A toy drone's arm has to spring open by itself when its latch lets go, and stay up while the drone stands on a table.
- The arm turns 83° on a level pin 2 mm in diameter.
- Open, it weighs on the hinge with 2.9 N mm. Hold it with at least three times that.
- Shut, keep the torque under 30 N mm, since plastic ledges carry it for months in storage.
- Room round the pin: 6.1 mm between two lugs and 5.5 mm in height.
- The body offers a ramp 9.2 mm below the pin's axis and 0.5 mm outward of it, 1.6 to 3.6 mm left of the arm's middle seen from outside. The open arm offers its underside, which rises outward at about 15° where the spring can reach it, and is 4.6 mm above the pin's axis at 5.9 mm outward.
- Used indoors and in damp grass.
- 400,000 a year.

The torque may only rise from about 9 to 30 N mm over 83°, so the spring must be soft and already wound when the arm is open. Many turns of thin wire do that: 0.6 mm stainless spring steel 301, with a little over eight turns at 4.2 mm mean diameter when the arm is open.

With E at 185,000 N/mm² and 0.4 turn added for the legs, the rate is 185,000 × 0.6⁴/(64 × 4.2 × 8.64) = 10.3 N mm per radian, or 0.18 per degree. Wound by 65° with the arm open, it gives about 12 N mm, four times the arm's weight. Shut, at 148°, it gives about 27.

With the arm open, the spring's legs stand 93° apart. Coiled to that shape, it would give nothing with the arm open and only 83 × 0.18 = 15 N mm shut. So it is coiled 65° less wound, and the program draws it that way: free, it has 8.06 turns at 4.3 mm mean diameter, and its legs stand 158° apart.

The free coil is 5.7 mm wide and 4.9 mm across, and clears the pin even when wound. A 9 mm leg reaches down to the ramp and a 7 mm leg lies under the arm and bears on it with its tip. The shut stress is 32 × 27/(π × 0.6³) = 1,270 MPa, so the wire must be hard drawn, and its set in storage has to be tested.

The part in CadQuery (millimetres):

```python
"""Hinge spring, drawn free, as it is coiled, with its legs 158° apart; the open arm holds it wound by 65°. The pin's axis is z, and the fixed leg is at z = 0."""

import math
import cadquery as cq

SPRING_WIRE = 0.6
SPRING_R = 2.1
SPRING_TURNS = 8
SPRING_PITCH = 0.62
SPRING_ARM_LEG, SPRING_ARM_SLOPE, SPRING_FIXED_LEG, SPRING_FIXED_SLOPE = 7, 19.6, 9, 16.5
SPRING_WRAP = 360 * SPRING_TURNS + 90 + SPRING_FIXED_SLOPE - SPRING_ARM_SLOPE
SPRING_WIDTH = SPRING_PITCH * SPRING_WRAP / 360
# The sizes above hold with the arm open; free, the same wire makes fewer and wider turns
SPRING_PRELOAD = 65
FREE_WRAP = SPRING_WRAP - SPRING_PRELOAD
FREE_GROWTH = SPRING_WRAP / FREE_WRAP


def hinge_spring_path():
    """The wire's centre line: fixed leg, coil about z, arm leg."""
    helix = cq.Wire.makeHelix(SPRING_PITCH * FREE_GROWTH, SPRING_WIDTH, SPRING_R * FREE_GROWTH)
    coil = helix.Edges()[0]
    start, end = coil.startPoint(), coil.endPoint()
    wrap = math.radians(FREE_WRAP)
    arm = cq.Vector(-math.sin(wrap), math.cos(wrap), 0) * SPRING_ARM_LEG
    fixed_leg = cq.Edge.makeLine(start - cq.Vector(0, SPRING_FIXED_LEG, 0), start)
    arm_leg = cq.Edge.makeLine(end, end + arm)
    return cq.Wire.assembleEdges([fixed_leg, coil, arm_leg])


path = hinge_spring_path()
spring = (
    cq.Workplane("ZX", origin=(SPRING_R * FREE_GROWTH, -SPRING_FIXED_LEG, 0))
    .circle(SPRING_WIRE / 2)
    .sweep(path, transition="transformed")
)

result = spring
```
